Four gearmotors in a row drive the augers of a sugar doser, and this part holds them to the doser's block. The block's face is 280 × 40 mm. From its centre, the auger bores lie on the long middle line at ±35 and ±105 mm, and M4 threads at 0 and ±70 mm. Each motor is 36 mm across, with a pilot 22 mm in diameter and 2 mm high, and four M3 threads on a 28 mm circle, set at 45 degrees. The augers begin 0.5 mm inside the block's face, so nothing may stand out on that side. Each motor gives 3 N m at most. Sugar dust and damp air surround it; 300 a year.

One plate for all four motors keeps their pitch true to the bores, and lets motors and augers come out of the block together. It has the block's outline, 280 × 40 mm, and is laser cut from 3 mm 304, which stands up to damp sugar.

The 3 mm thickness takes the 2 mm pilots in 22.2 mm holes without reaching the block. The M3 screws go in from the block's side and are countersunk flush, so the plate lies flat on the face. Their holes are drilled. At full torque each screw carries 3 / (4 × 0.014) = 54 N.

Three 4.5 mm holes for the M4 screws sit between the motors, where 34 mm is free for heads and a key.

The part in CadQuery (millimetres):

```python
"""Doser motor plate. It stands upright: the centre of the block's face lies at (0, -100, 133), and the motors sit on the plate's -y side."""

import math
import cadquery as cq

CLEAR = {3: 3.4, 4: 4.5}
SMALL = dict(pcd=28, pilot=22)

DOSER_PITCH = 70
DOSER_BLOCK = (280, 100, 40)
DOSER_Z = 113
DOSER_AXIS, DOSER_X = DOSER_Z + DOSER_BLOCK[2] / 2, [DOSER_PITCH * (k - 1.5) for k in range(4)]
DOSER_PLATE_T = 3

CENTRE = (0, -DOSER_BLOCK[1], DOSER_AXIS)
BLOCK_SIDE = cq.Plane(origin=CENTRE, xDir=(1, 0, 0), normal=(0, 1, 0))

screw = SMALL["pcd"] / 2 * math.sqrt(0.5)
DOSER_MOTOR_SEATS = [(x + dx, dz) for x in DOSER_X for dx in (-screw, screw) for dz in (-screw, screw)]
MOTOR_PLATE_SEATS = [(x, 0) for x in (-DOSER_PITCH, 0, DOSER_PITCH)]

plate = (
    cq.Workplane("XZ", origin=CENTRE)
    .rect(DOSER_BLOCK[0], DOSER_BLOCK[2])
    .extrude(DOSER_PLATE_T)
    .edges("|Y")
    .fillet(3)
)

# The screws' heads lie on the block's side
result = (
    plate.copyWorkplane(cq.Workplane(BLOCK_SIDE))
    .pushPoints([(x, 0) for x in DOSER_X])
    .hole(SMALL["pilot"] + 0.2)
    .copyWorkplane(cq.Workplane(BLOCK_SIDE))
    .pushPoints(DOSER_MOTOR_SEATS)
    .cskHole(CLEAR[3], 2.24 * 3, 90)
    .copyWorkplane(cq.Workplane(BLOCK_SIDE))
    .pushPoints(MOTOR_PLATE_SEATS)
    .hole(CLEAR[4])
)
```
